Needed 20,000 times a year, this plate holds the inlet end of a pulsing rubber tube inside a pool cleaner's cartridge, and the owner must free it with two fingers. Measured down from a ledge in the cartridge, 51.8 mm across inside, the bore is 54.4 mm; two opposite legs, 21 mm wide, carry on below it, each with a window 11 mm wide and high whose sill is 20.2 mm down, where the leg's inner face is 27.8 mm from the axis. The rubber has a 36 mm neck, 3 mm long, between a 43 mm flange below and a 39 mm rib above, and when it snaps shut 0.3 bar pushes the plate up against the ledge.

The shut rubber loads the plate with about 69 N (0.3 bar on 54 mm), but toward the ledge. The latches therefore only keep it from dropping out. The plate is injection moulded in ABS, which is stiff and springy enough for both jobs.

It is 3 mm thick to fill the rubber's neck. Its hole is 35.4 mm, so it squeezes the neck by 0.3 mm all round and seals there.

Two latches hang 21 mm down, 11 mm wide at the root and 1.6 mm thick. Their barbs bite about 0.7 mm into the windows with 0.2 mm to spare above the sills. The latches curve with the rim, so their inner corners lie 1.2 mm from the neutral axis, and bending that far strains the root there by about 0.9% (3 x 1.2 x 0.7 / 17²). A fingertip does it. They narrow toward the tips because the mould's halves shut along their edges. Eight short ribs stand outside the flange.

The model, in CadQuery:

```python
"""Inlet plate. Flat face up on z = INLET_T, ribs and latches down."""

import math
import cadquery as cq

SHUT_OFF = 3.5  # the lean of edges along which the halves of a mould shut on each other
RIB_T = 1.4
BODY_D, BODY_TOP_D, BODY_WALL = 66, 58, 2.8
SHOULDER_S = 209
DIA_COLLAR_D = 36
DIA_FLANGE_D = 43
COLLAR_SQUEEZE = 0.3  # in the inlet plate's hole
CART_S = 28
CART_BORE = 54.4
CART_WALL = 2
INLET_T, INLET_RIBS, INLET_RIB_H = 3, 8, 3
LATCH_L, LATCH_AT, LATCH_W, LATCH_T, LATCH_BITE = 21, 17, 11, 1.6, 0.8  # each clicks into a window in a leg, and opens with 4 N
DIA_S = CART_S + 2
INLET_S = DIA_S + INLET_T


def slope(degrees):
    return math.tan(math.radians(degrees))


def body_r(s):
    """The outer radius of the cleaner's body round the cartridge, at s along their axis; the plate's underside is at s = INLET_S."""
    return (BODY_D + (BODY_TOP_D - BODY_D) * s / SHOULDER_S) / 2


def bore_r(s):
    return body_r(s) - BODY_WALL


def turned(points):
    """A ring about the z axis from its outline of (radius, height) points."""
    return cq.Workplane("XZ").polyline(points).close().revolve(360, (0, 0), (0, 1))


def latch_slab():
    """The width of the inlet plate's two latches, which narrow toward their tips."""
    top = LATCH_W / 2
    bottom = top - (LATCH_L + 1) * slope(SHUT_OFF)
    return (
        cq.Workplane("YZ")
        .polyline([(bottom, -LATCH_L), (top, 1), (-top, 1), (-bottom, -LATCH_L)])
        .close()
        .extrude(250, both=True)
    )


hole, rim = DIA_COLLAR_D / 2 - COLLAR_SQUEEZE, CART_BORE / 2 - 0.2
tip = bore_r(INLET_S - LATCH_AT) - 0.2 - CART_WALL + LATCH_BITE
latches = turned([(rim, 0), (rim + 0.15, 4.5 - LATCH_AT), (tip, 0.8 - LATCH_AT), (tip, -LATCH_AT), (rim + 0.1, -LATCH_AT), (rim, -LATCH_L),
                  (rim - LATCH_T + 0.3, -LATCH_L), (rim - LATCH_T, 0)]).intersect(latch_slab())
plate = turned([(hole, 0), (rim, 0), (rim - 0.05, INLET_T - 0.3), (rim - 0.3, INLET_T), (hole + 0.4, INLET_T), (hole, INLET_T - 0.4)])
inner, outer = DIA_FLANGE_D / 2 + 0.5, rim - 1
ribs = (
    cq.Workplane("XY")
    .polarArray((inner + outer) / 2, 180 / INLET_RIBS, 360, INLET_RIBS)
    .rect(outer - inner, RIB_T)
    .extrude(-INLET_RIB_H)
)

result = plate.union(latches).union(ribs)
```
